Between the steel rim of a vacuum oven's chamber and the flat glass pane of its door, a seal must close under only 91 N from the door's springs, and then bear about 9.5 kN once the pump has drawn the air out. The rim is a ground edge, 304 mm square inside and 309 mm outside with corner radii of 2.5 and 5 mm, and the cabinet's face lies at least 10 mm behind it. The springs give their 91 N with the glass 5 mm in front of the rim. The seal is pulled off by hand for cleaning, shelves with front feet turned up by 4 mm slide out over it, and it meets 210 °C, water and mild solvent vapour; 600 are needed a year.

Spread over a seal line of 1,226 mm, the springs give 0.07 N/mm, too little to squeeze a solid bead all round. So two features share the work. A lip about 0.6 mm thick stands 0.8 mm above the bead and folds under the springs. It leans outward, so outside air gets beneath it and presses it to the glass. The bead, of 2 mm radius, then takes the vacuum's 7.7 N/mm (9,500 / 1,226).

The section is a U that pushes onto the rim. Its groove is 2 mm wide on a 2.5 mm wall, and grips without glue. The outer leg is 8 mm deep and stops at least 2 mm short of the cabinet. The inner leg is 10 mm deep and thins toward the chamber over 8 mm, as a ramp for the shelves' feet.

It is compression-moulded in post-cured silicone of 70 Shore A, for the heat. A split ring forms the outside and the lip's underside, which keeps flash off the sealing faces. Life in solvent vapour is to be tested.

CAD program (CadQuery, mm):

```python
"""Gasket. A U section of 70 Shore A that straddles the rim; z = 0 is the groove's floor.

The thin lip stands 0.8 over the bead and starts the seal, since the outside air presses it to the glass. The bead carries the vacuum's load."""

import cadquery as cq

SEAM = 0.3
BORE = 304
WALL = 2.5
INNER, OUTER = BORE / 2, BORE / 2 + WALL
GASKET_IN, GASKET_OUT, GASKET_R, GASKET_SKIRT, GASKET_FACE, BEAD_R = 296, 319, 3, 8, 3, 2
GASKET_LIP = [(2.2, 0), (3.7, 0), (3.7, 0.4), (5.9, 2.5), (5.9, 2.8), (5.5, 2.8)]  # outward from the bead's middle, and over the face
SPLICE_L, SPLICE_W = 2, 1.5  # a raised mark in the middle of each side, inside the bead
GASKET_GRIP, GASKET_RAMP, GASKET_STEP = 10, 8, 0.5  # the inner leg thins out toward the chamber, so that a shelf rides over it
GASKET_NIP = 0.25  # by which each leg grips the rim


def rounded(size, radius):
    """A square with rounded corners."""
    return cq.Sketch().rect(size, size).vertices().fillet(radius)


def prism(sketch, span):
    """Extrudes a sketch over a span of Z."""
    return cq.Workplane("XY", origin=(0, 0, span[0])).placeSketch(sketch).extrude(span[1] - span[0])


def gasket_core():
    """The room for the chamber's rim, and that under the inner leg's ramp."""
    rim = prism(rounded(2 * (OUTER - GASKET_NIP), 2 * WALL - GASKET_NIP), (-GASKET_GRIP, 0)).cut(
        prism(rounded(2 * (INNER + GASKET_NIP), WALL + GASKET_NIP), (-GASKET_GRIP, 0))
    )
    ramp = (
        cq.Workplane("XY", origin=(0, 0, -GASKET_GRIP))
        .placeSketch(
            rounded(BORE - 2 * GASKET_STEP, GASKET_R / 2),
            rounded(GASKET_IN, GASKET_R / 2).moved(cq.Location((0, 0, GASKET_RAMP))),
        )
        .loft(ruled=True)
    )
    return rim.union(ramp)


middle = INNER + WALL / 2
corner = 1.5 * WALL
straight = middle - corner  # where each side of the bead's path meets its corner

part = (
    prism(rounded(GASKET_OUT, GASKET_R), (-GASKET_SKIRT, GASKET_FACE))
    .union(prism(rounded(2 * middle, corner), (-GASKET_GRIP, 0)))
    .cut(prism(rounded(GASKET_IN, GASKET_R / 2), (-GASKET_GRIP, GASKET_FACE)))
    .faces(">Z")
    .edges()
    .fillet(1)
    .cut(gasket_core())
)

path = (
    cq.Workplane("XY", origin=(0, 0, GASKET_FACE))
    .moveTo(-straight, -middle)
    .lineTo(straight, -middle)
    .tangentArcPoint((corner, corner))
    .lineTo(middle, straight)
    .tangentArcPoint((-corner, corner))
    .lineTo(-straight, middle)
    .tangentArcPoint((-corner, -corner))
    .lineTo(-middle, -straight)
    .tangentArcPoint((corner, -corner))
    .close()
)
seal = (
    cq.Workplane(cq.Plane(origin=(-straight, -middle, GASKET_FACE), xDir=(0, -1, 0), normal=(-1, 0, 0)))
    .circle(BEAD_R)
    .polyline(GASKET_LIP)
    .close()
    .sweep(path)
)
splices = (
    cq.Workplane("XY", origin=(0, 0, GASKET_FACE))
    .polarArray(middle - BEAD_R - SPLICE_L / 2, 0, 360, 4)
    .rect(SPLICE_L + 0.2, SPLICE_W)
    .extrude(SEAM)
)

result = part.union(seal).union(splices)
```
